- Cover for one half of a robot's elbow drum. People touch it; it carries no arm load.
- Datum: X is the elbow axis, with X = 0 in the running seam. The half wanted lies at Z above 0.
- Beyond the seam a drum of 55 mm radius turns on the same axis. The two shells must not rub and should look like one cylinder.
- Inside: a casting of up to 51.6 mm radius as far as X = 52, then 50.2 mm to X = 62. Round the first screw named below, the casting narrows from 51.6 mm at X = 14.6 to 42.9 mm at X = 16.8, and it and the drive in it keep within that as far as X = 30. A cable loop reaches X = 86.
- The opposite half meets it at Z = 0. Its 2.9 mm tapping screws cross at (X, Y) = (20, 47.8), (84, -42.4) and (101, 17) and reach Z = 12.
- At the first two, a 5 mm thick lug or sleeve lies centred on Z = 0.
- On the -Y side, from the seam to X = 51, the shell of a column and its slanting neck meets it at Z = 0 instead of the opposite half. The neck is wider than the drum: at X = 24 its skin reaches about Y = -59.
- A flexible end cap snaps on by a 0.6 mm bead at X = 66.
- Indoors; 3,000 a year.

At 3,000 a year a mould pays, and PC-ABS takes knocks and keeps a good surface. The wall is 2.4 mm. With the 55 mm outside that matches the neighbour, this leaves 1 mm around the casting.

The shell is half a drum, split through its axis, so it leaves the mould straight along Z. On the -Y side it swells towards the parting, by up to about 4 mm, and so runs on into the neck. It starts at X = 0.35, half of a 0.7 mm running gap. From X = 56 it tapers by 11° and closes in a dome at X = 111, beyond the cables.

A groove 0.9 mm deep at X = 66 takes the cap's bead. It runs round the axis, so it forms no undercut.

Three posts with 2.3 mm pilot holes take the screws, and webs tie them to the wall. Two of them stop 2.5 mm short of the parting, to clamp the lug or sleeve. Wells from outside end 12.5 mm above the parting, which leaves room for the screws' tips.

CAD program (CadQuery, mm):

```python
"""Elbow drum shell."""

from math import acos, copysign, cos, dist, hypot, pi, radians, sin, sqrt, tan
import cadquery as cq

ELBOW_OFFSET = 82.5
ARM_R = 55
WALL = 2.4
GAP = 0.35  # from a shell's end to the middle of a running seam
DRAFT, END_DRAFT = 1.0, 0.6
SEAM_SCREW = 20  # from a seam to the nearest shell screws
ARM_SCREW = ARM_R - 7.2
BOSS_D, BOSS_SINK_D, BOSS_WEB = 8.4, 6, 3.6
BOSS_NUT = 12.5  # from the parting to the floor of the sunken hole
BOSS_PILOT = 2.3
WELL_DEPTH = 1.2  # wells over a casting or a gear end in the wall, and take no screw
EAR_T = 5
ELBOW_DRUM = (ARM_R, 56, 11, 111, 66, 8)  # r, knee, taper, pole, dome, edge: a cylinder to the knee, a cone, and a dome of that radius
ELBOW_TOP, ELBOW_KNEE, ELBOW_TAPER, ELBOW_EDGE = -35, -88, 6, 22  # the column's closed end
ELBOW_NECK = (-6, 54, 41, 2.4)
ELBOW_SECTIONS = [(0, -128, -27, -128, -138), (4, -102, -27, -94, -138), (9, -82, -26, -56, -134), (15, -71, -22, -36, -108), (20, -64, -17, -30, -80),
                  (24, -59, -10, -14, -64), (29, -55, 2, 14, -52), (33, -44, 31, 35, -40)]
ELBOW_CORNER = (51.4, -54.7)
# x, y, web: the way to the nearest wall, ear: whether a link has a lug here
ELBOW_BOSSES = [(SEAM_SCREW, ARM_SCREW, 90, True), (84, -42.4, -79, True), (101, 17, 17, False)]
DRUM_WELLS = (SEAM_SCREW, 52)
CAP_BEAD_AT = 66
CAP_BEAD = 0.6


def blend(a, b, size):
    """Distance to two bodies that are joined by a fillet."""
    return min(a, b) - max(size - abs(a - b), 0) ** 2 / size / 4


def trim(a, b, size):
    """Distance to what two bodies have in common, with its edge rounded."""
    return -blend(-a, -b, size)


def along(rows, t):
    """The row at t, on a curve through the given rows that never overshoots them."""
    t = min(max(t, rows[0][0]), rows[-1][0])
    k = min(sum(row[0] <= t for row in rows), len(rows) - 1)
    before, a, b, after = rows[max(k - 2, 0)], rows[k - 1], rows[k], rows[min(k + 1, len(rows) - 1)]
    step = b[0] - a[0]
    s, row = (t - a[0]) / step, []
    for i in range(1, len(a)):
        rate = (b[i] - a[i]) / step
        left = rate if before is a else (a[i] - before[i]) / (a[0] - before[0])
        right = rate if after is b else (after[i] - b[i]) / (after[0] - b[0])
        start = 2 * rate * left / (rate + left) if rate * left > 0 else 0
        end = 2 * rate * right / (rate + right) if rate * right > 0 else 0
        row.append(a[i] + step * s * (rate * s * (3 - 2 * s) + (1 - s) * ((1 - s) * start - s * end)))
    return row


def to_oval(x, z, x0, x1, half, n):
    """Distance to an oval from x0 to x1; n is 2 for an ellipse and more for a fuller one."""
    a = (x1 - x0) / 2
    u, v = abs(x - x0 - a) / a + 1e-9, abs(z) / half + 1e-9
    k = (u**n + v**n) ** (1 / n)
    return (k - 1) / hypot((u / k) ** (n - 1) / a, (v / k) ** (n - 1) / half)


def to_slope(x, y, x0, y0, facing):
    return (x - x0) * cos(radians(facing)) + (y - y0) * sin(radians(facing))


def ramp(t):
    t = min(max(t, 0), 1)
    return t * t * (3 - 2 * t)


def elbow_body(x, y, z):
    rho = hypot(x, z + ELBOW_OFFSET)
    side = trim(rho - ARM_R, to_slope(rho, y, ARM_R, ELBOW_KNEE, ELBOW_TAPER), 2)
    column = trim(side, y - ELBOW_TOP + rho**2 / 900, ELBOW_EDGE)
    neck = to_oval(x, (z - y) / sqrt(2), *ELBOW_NECK) + max(-(y + z) / sqrt(2) - 62, 0) ** 2 / 110
    flare = trim(hypot(y, z) - ARM_R + 1.5, abs(x - 24) - 41, 12)
    return blend(blend(column, neck, 14), flare, 11)


def elbow_form(x, y, z):
    """The elbow: a closed column and the slanting neck that flares into the drum. Where the parting steps, the skin runs straight along the pull."""
    return elbow_body(x, y, z) - elbow_body(*ELBOW_CORNER, min(max(z, -ELBOW_OFFSET), -8)) * ramp(1 - dist((x, y), ELBOW_CORNER) / 30) * ramp(-z / 8)


def skin_section(form, a, b, up, wall, count=48):
    """The skin's outline, or that of the room behind its wall, in the plane through a and b."""
    inside = [p for k in range(21) if form(*(p := [u + (v - u) * k / 20 for u, v in zip(a, b)])) < -wall]
    middle = inside[len(inside) // 2]
    across = [(q - p) / dist(a, b) for p, q in zip(a, b)]

    def outside(x, y, z):
        d = form(x, y, z)
        if -2 * wall < d < 0:
            d /= max(hypot(form(x + 0.2, y, z) - d, form(x, y + 0.2, z) - d, form(x, y, z + copysign(0.2, z)) - d) / 0.2, 0.6)
        return d + wall

    def edge_point(angle):
        def at(r):
            return [m + r * (cos(angle) * u + sin(angle) * v) for m, u, v in zip(middle, across, up)]

        near, far, d_near = 0, 0, -1
        while (d_far := outside(*at(far))) < 0:
            near, d_near, far = far, d_far, far + max(-0.7 * d_far, 2)
        for _ in range(4):
            r = near + (far - near) * d_near / (d_near - d_far)
            if (d := outside(*at(r))) < 0:
                near, d_near = r, d
            else:
                far, d_far = r, d
        return at(r)

    angles = [2 * pi * k / count for k in range(count + 1)]
    for _ in range(2):
        points = [edge_point(angle) for angle in angles]
        lengths = [0]
        for p, q in zip(points, points[1:]):
            lengths.append(lengths[-1] + dist(p, q))
        run = list(zip(lengths, angles))
        angles = [along(run, run[-1][0] * k / count)[0] for k in range(count + 1)]
    return [cq.Vector(*edge_point(angle)) for angle in angles[:-1]]


def skin(wall=0):
    """The link's outer body, or with wall the room in it."""
    wires, n = [], 2
    for k in range(ELBOW_SECTIONS[-1][0] + 1):
        y0, z0, y1, z1 = along(ELBOW_SECTIONS, k)
        p = skin_section(elbow_form, (0, y0, z0), (0, y1, z1), (1, 0, 0), wall)
        tangents = [(p[n + 1] - p[n - 1]) * 0.5, (p[1 - n] - p[-1 - n]) * 0.5]
        curve = cq.Edge.makeSpline(p[n : 1 - n], tangents=tangents, parameters=list(range(len(p) + 1 - 2 * n)), scale=False)
        wires.append(cq.Wire.assembleEdges([curve, cq.Edge.makeLine(p[-n], p[0]), cq.Edge.makeLine(p[0], p[n])]))
    return cq.Workplane(obj=cq.Solid.makeLoft(wires))


def rod(d, start, way, length, draft):
    """A cone that widens along its way."""
    return cq.Workplane(obj=cq.Solid.makeCone(d / 2, d / 2 + length * tan(radians(draft)), length, cq.Vector(*start), cq.Vector(*way)))


def screw_pocket(d, floor, head_d, top, start=-2):
    """What a stepped core pin leaves: the shank's hole up to the floor, and the well of the head."""
    lean = tan(radians(END_DRAFT))
    taper = (floor - start) / 2 * lean
    corners = [(0, start), (d / 2 - taper, start), (d / 2 + taper, floor), (head_d / 2, floor), (head_d / 2 + (top - floor) * lean, top), (0, top)]
    return cq.Workplane("XZ").polyline(corners).close().revolve(360, (0, 0, 0), (0, 1, 0))


def shell_boss(x, y, web, ear, within):
    """A screw boss, tied to the wall by a web."""
    foot = EAR_T / 2 if ear else -1
    low, high = 0.5, within - 1
    half_low, half_high = (BOSS_WEB / 2 + rise * tan(radians(DRAFT)) for rise in (low, high))
    rib = (
        cq.Workplane("YZ", origin=(3, 0, 0))
        .polyline([(-half_low, foot + low), (half_low, foot + low), (half_high, foot + high), (-half_high, foot + high)])
        .close()
        .extrude(10)
    )
    post = rod(BOSS_D, (0, 0, foot), (0, 0, 1), within, DRAFT).union(rib)
    return post.rotate((0, 0, 0), (0, 0, 1), web).translate((x, y, 0))


def blind_well(x, y, z, facing):
    """A well that looks like a screw's but ends inside the wall and takes no screw. facing: the skin's normal there."""
    normal = cq.Vector(*facing).normalized()
    floor = cq.Plane(origin=cq.Vector(x, y, z) - normal * WELL_DEPTH, xDir=(1, 0, 0), normal=normal)
    above = cq.Workplane(floor).box(60, 60, 60, centered=(True, True, False))
    return rod(BOSS_SINK_D, (x, y, z - 12), (0, 0, 1), 26, END_DRAFT).intersect(above)


def elbow_drum_r(x):
    r, knee, taper = ELBOW_DRUM[:3]
    return r - (x - knee) * tan(radians(taper))


def elbow_drum(wall=0, groove=0):
    """The domed drum of the elbow about X, with the groove that its cap clips into."""
    r, knee, taper, pole, dome, edge = ELBOW_DRUM
    centre, dome_r, lean = pole - dome, dome - wall, radians(taper)
    # the angle on the dome at which it meets the cone
    rim = pi / 2 - lean - acos(((knee - centre) * sin(lean) + (r - wall) * cos(lean)) / dome_r)
    tip, middle, corner = ((centre + dome_r * cos(a), dome_r * sin(a)) for a in (0.0, rim / 2, rim))
    section = (
        cq.Sketch()
        .segment((-24.0, 0.0), tip)
        .arc(tip, middle, corner)
        .segment(corner, (knee, r - wall))
        .segment((knee, r - wall), (-24.0, r - wall))
        .close()
        .assemble()
        .vertices(cq.selectors.BoxSelector((1, 1, -1), (200, 100, 1)))
        .fillet(edge + WALL - wall)
    )
    drum = cq.Workplane("XY").placeSketch(section).revolve(360, (0, 0, 0), (1, 0, 0))
    if groove:
        corners = [(CAP_BEAD_AT + dx, elbow_drum_r(CAP_BEAD_AT) - wall + dr) for dx, dr in ((-2, 1), (-1, -groove), (1, -groove), (2, 1))]
        drum = drum.cut(cq.Workplane("XY").polyline(corners).close().revolve(360, (0, 0, 0), (1, 0, 0)))
    return drum.rotate((0, 0, 0), (1, 0, 0), 40)


def other_drum(x, play=1):
    """The room in which the other link's drum turns."""
    return rod(2 * (ARM_R + play), (x, 0, 0), (-1, 0, 0), 120, DRAFT)


def make_elbow_drum_shell():
    within = 36
    rib = rod(7.8, (*ELBOW_CORNER, -ELBOW_OFFSET / 2 - 44), (0, 0, 1), 130, 0.6)
    room = skin(WALL).cut(rib).union(elbow_drum(WALL))
    for boss in ELBOW_BOSSES:
        room = room.cut(shell_boss(*boss, within))

    below = cq.Workplane("XY").rect(800, 800).extrude(-400)
    shell = skin().union(elbow_drum(0, CAP_BEAD + 0.3)).cut(below).cut(room).cut(other_drum(GAP))

    pocket = screw_pocket(BOSS_PILOT, BOSS_NUT, BOSS_SINK_D, BOSS_NUT + within)
    for x, y, web, _ in ELBOW_BOSSES:
        shell = shell.cut(pocket.rotate((0, 0, 0), (0, 0, 1), web).translate((x, y, 0)))

    z = sqrt(ARM_R**2 - ARM_SCREW**2)
    for x in DRUM_WELLS:
        shell = shell.cut(blind_well(x, -ARM_SCREW, z, (0, -ARM_SCREW, z)))
    return shell


result = make_elbow_drum_shell()
```
